- First driver of a servo's gear train, fixed on the motor's shaft.
- Shaft: 1.5 mm h6, plain, ending 4.0 mm above the motor's front face (datum). The motor's boss fills the first 1.2 mm.
- Mate: moulded wheel of 52 teeth, module 0.3, 20°, tip diameter 15.92, at 9.15 mm between centres, 2.3 to 3.3 mm above the datum. The step must be 52:9.
- Load: 3.3 mN m at stall; up to 19,000 rpm, both ways, greased.
- Room: it enters through a 4.5 mm hole with the motor, and a fixed bridge lies 4.6 mm above the datum.
- The maker hobs gears from module 0.3 up.
- 100,000 a year.

Nine teeth at module 0.3 leave little metal round a 1.5 mm shaft. The teeth are therefore shifted outward by 0.45 module, which thickens their roots and would give a tip diameter of 3.57 mm. The tips would then run almost to a point, so they are cut back to 3.5 mm. The root circle is 2.23 mm, so the wall over the bore is only 0.37 mm.

That wall has to hold a press fit for life. A plastic would creep and slip; brass C360 holds, and it turns and hobs fast. The bore is sized to 1.480 to 1.486 mm, which is 0.008 to 0.020 mm tight on the h6 shaft.

The wheel needs only 1 mm of face. The pinion is 2.4 mm long for the sake of its grip, and still clears the motor's boss. Teeth run the full length with no hub, so the hob passes straight through.

The model, in CadQuery:

```python
"""Motor pinion. It stands on z = 0, which lies 1.6 mm above the motor's front face; its top is then flush with the shaft's end.

The tables list the four stages of the gear train; this pinion belongs to the first.
"""

import math
import cadquery as cq

STAGES = [(9, 52, 0.3, 0.45), (11, 50, 0.3, 0.45), (9, 31, 0.45, 0.4), (10, 27, 0.6, 0.1)]
CENTRES = [9.15, 9.15, 9.15, 11.1]
TIP_D = [(3.5, 15.92), (4.12, 15.36), (5.2, 14.82), (7.3, 17.0)]  # pinion, wheel: each mesh has a contact ratio of 1.3 or more
BACKLASH = [0.07, 0.07, 0.04, 0.04]  # shared by pinion and wheel
PRESSURE_ANGLE, TIP_CLEARANCE = 20, 0.25  # the clearance in modules; each root is one arc, tangent to both flanks
PINION_L = 2.4
PINION_BORE = 1.48


def involute(angle):
    return math.tan(angle) - angle


def gear_plan(plane, stage, pinion, toward):
    """Involute teeth of a stage's pinion or wheel. Toward its mate, the pinion shows a tooth and the wheel a gap."""
    small, large, module, shift = STAGES[stage]
    pressure = math.radians(PRESSURE_ANGLE)
    working = math.acos(module * (small + large) / 2 * math.cos(pressure) / CENTRES[stage])
    both_shifts = (small + large) * (involute(working) - involute(pressure)) / (2 * math.tan(pressure))
    count, shift = (small, shift) if pinion else (large, both_shifts - shift)
    tip, mate_tip = (d / 2 for d in (TIP_D[stage] if pinion else TIP_D[stage][::-1]))
    base, root, pitch = module * count / 2 * math.cos(pressure), CENTRES[stage] - mate_tip - TIP_CLEARANCE * module, 2 * math.pi / count
    thickness = math.pi / 2 + 2 * shift * math.tan(pressure) - BACKLASH[stage] / 2 / module
    obliquity = lambda r: math.acos(min(base / r, 1))
    half = lambda r: thickness / count + involute(pressure) - involute(obliquity(r))
    polar = lambda r, angle: (r * math.cos(angle), r * math.sin(angle))
    foot = root  # where the root's arc touches the flank
    for _ in range(20):
        gap = pitch / 2 - half(foot)
        foot = root / (math.cos(gap) - math.sin(gap) * math.tan(math.pi / 4 - (gap + obliquity(foot)) / 2))
    radii = [foot + (tip - foot) * (k / 6) ** 1.5 for k in range(7)]
    plan = cq.Workplane(plane)
    for k in range(count):
        middle = math.radians(toward) + pitch * (k if pinion else k + 0.5)
        rising, falling = ([polar(r, middle + side * half(r)) for r in radii] for side in (-1, 1))
        plan = (
            plan.spline(rising)
            .threePointArc(polar(tip, middle), falling[-1])
            .spline(falling[::-1])
            .threePointArc(polar(root, middle + pitch / 2), polar(foot, middle + pitch - half(foot)))
        )
    return plan.close()


pinion = (
    gear_plan("XY", 0, True, 0)
    .moveTo(0, 0)
    .circle(PINION_BORE / 2)
    .extrude(PINION_L)
)

result = pinion
```
